This level plate carries a truck's whole drive unit, 150 a year, and passes up to 15.7 kN of wheel load to two ledges above it. From the steering axis (x right, y forward), the ledges begin at x = ±172 mm and take M12 bolts at x = ±188, y = -40, 55 and 150; below hangs a bearing seat with a 130 mm spigot and twelve M10 screws on a 184 mm circle, and above stands the traction motor on four M8 screws on a 236 mm circle. A steering motor with a 60 mm nose and an encoder with a 36 mm nose sit 189 mm out, at 45° to the right rear and left rear, the motor on four M6 screws on an 84 mm circle and the encoder on three on a 72 mm circle, and a gear guard hangs from M6 posts at x = ±164, y = -95 and 100. Counted from x towards y, the first screw of each circle stands at 0° for the bearing seat and the steering motor, at 15° for the traction motor and at 105° for the encoder. The unit slides in from the rear between walls at x = ±210, a wall stands at y = 188 with two 5 mm leads running down it, and the rear door's buffers rest on the plate's edge at y = -190, x = ±120.

All these units meet at one level, so a single laser-cut plate holds their positions to each other. It bolts up under the ledges, and the wheel load presses it against them.

The weakest section crosses the middle. Half the load, 7.85 kN, acts there on a lever of about 113 mm, which gives 0.89 kN m. Past the 130.4 mm bore and two screw holes, 218 mm of width remains. At 19.05 mm thick that means 68 MPa, modest for S355, and the bearing seat stiffens it further.

The plate is 416 mm wide, with 2 mm free to each wall for sliding in. Its front edge stops at y = 180, so the leads have an 8 mm gap. The rear edge lies at y = -190 for the buffers, with its corners cut off.

Motor, encoder, guard and ledge holes are tapped, so their screws need no nuts.

The model, in build123d:

```python
"""Drive plate, drawn about the steering axis, with z up from the floor.
BULKHEAD_Y and LEDGE_SCREWS count from the truck's rear face, STEER_Y behind the axis."""

import math
from build123d import *

T_HEAVY = 19.05
CLEARANCE = {3: 3.4, 4: 4.5, 5: 5.5, 6: 6.6, 8: 9, 10: 11, 12: 13.5, 16: 17.5, 20: 22}  # ISO 273 medium
SIDES = (-1, 1)  # left, right
BAY_HALF = 210
BULKHEAD_Y = 388
STEER_Y = 200
MODULE = 3
RING_TEETH = 108
PINION_TEETH = 18
GEAR_CENTRES = MODULE * (RING_TEETH + PINION_TEETH) / 2
GEAR_ANGLE = 45  # pinion and encoder gear, from the rear
PINION_AT = (GEAR_CENTRES * math.sin(math.radians(GEAR_ANGLE)), -GEAR_CENTRES * math.cos(math.radians(GEAR_ANGLE)))
ENCODER_AT = (-PINION_AT[0], PINION_AT[1])
RING_Z = 310
RING_SEAT = 25
SLEW_H = 35
SLEW_PCI = 184
SLEW_N = 12
SLEW_Z = RING_Z + RING_SEAT
SEAT_H = 10
SEAT_PILOT = 130
DRIVE_PLATE_Z = SLEW_Z + SLEW_H + SEAT_H
DRIVE_TOP = DRIVE_PLATE_Z + T_HEAVY
LEDGE_W = 38.1
LEDGE_SCREWS = (160, 255, 350)
LEDGE_X = BAY_HALF - LEDGE_W / 2 - 3
MOTOR_PCD = 236
STEER_NOSE = 60
STEER_PCD = 84
GEAR_GUARD_POSTS = [(s * 164, y) for s in SIDES for y in (-95, 100)]
ENCODER_NOSE = 36
ENCODER_PCD = 72
WAY = {"x": Vector(1, 0, 0), "y": Vector(0, 1, 0), "z": Vector(0, 0, 1)}


def level(axis, at):
    """The sketch plane across an axis; its coordinates are (y, z), (x, z) or (x, y)."""
    return {"x": Plane.YZ.offset(at), "y": Plane.XZ.offset(-at), "z": Plane.XY.offset(at)}[axis]


def outline(points, plane):
    """A closed sketch; a third number rounds that corner."""
    with BuildSketch(plane) as sketch:
        Polygon(*[p[:2] for p in points], align=None)
        for u, v, *radius in points:
            if radius and radius[0]:
                fillet(sketch.vertices().sort_by_distance((u, v, 0))[0], radius[0])
    return sketch.sketch


def circles(d, spots, plane):
    with BuildSketch(plane) as sketch:
        with Locations(*spots):
            Circle(d / 2)
    return sketch.sketch


def plate(axis, a, b, points, mode=Mode.ADD):
    """An outline, extruded along the axis from a to b."""
    extrude(outline(points, level(axis, a)), amount=abs(b - a), dir=WAY[axis] * (b - a), mode=mode)


def rods(d, axis, a, b, spots=((0, 0),), mode=Mode.ADD):
    extrude(circles(d, spots, level(axis, a)), amount=abs(b - a), dir=WAY[axis] * (b - a), mode=mode)


def holes(d, axis, a, b, spots=((0, 0),)):
    rods(d, axis, a, b, spots, Mode.SUBTRACT)


def both(half):
    """A symmetric outline from its right half."""
    return [*half, *[(-u, *rest) for u, *rest in reversed(half)]]


def mirrored(spots):
    return [(s * u, v) for s in SIDES for u, v in spots]


def around(pcd, count, start=0, at=(0, 0)):
    return [(at[0] + pcd / 2 * math.cos(math.radians(start + 360 * k / count)), at[1] + pcd / 2 * math.sin(math.radians(start + 360 * k / count))) for k in range(count)]


def shifted(spots, at):
    return [(at[0] + u, at[1] + v) for u, v in spots]


MOTOR_FEET, STEER_FEET, ENCODER_FEET = around(MOTOR_PCD, 4, 15), around(STEER_PCD, 4, 0), around(ENCODER_PCD, 3, 105)
SLEW_INNER = around(SLEW_PCI, SLEW_N)

z = (DRIVE_PLATE_Z, DRIVE_TOP)
with BuildPart() as part:
    plate("z", *z, both([(BAY_HALF - 40, 10 - STEER_Y, 12), (BAY_HALF - 2, 52 - STEER_Y, 12), (BAY_HALF - 2, BULKHEAD_Y - 8 - STEER_Y, 12)]))
    holes(SEAT_PILOT + 0.4, "z", *z)
    holes(STEER_NOSE + 0.4, "z", *z, [PINION_AT])
    holes(ENCODER_NOSE + 0.4, "z", *z, [ENCODER_AT])
    holes(CLEARANCE[10], "z", *z, SLEW_INNER)
    holes(8, "z", *z, MOTOR_FEET)
    holes(6, "z", *z, shifted(STEER_FEET, PINION_AT) + shifted(ENCODER_FEET, ENCODER_AT) + GEAR_GUARD_POSTS)
    holes(12, "z", *z, mirrored([(LEDGE_X, y - STEER_Y) for y in LEDGE_SCREWS]))

result = part.part
```
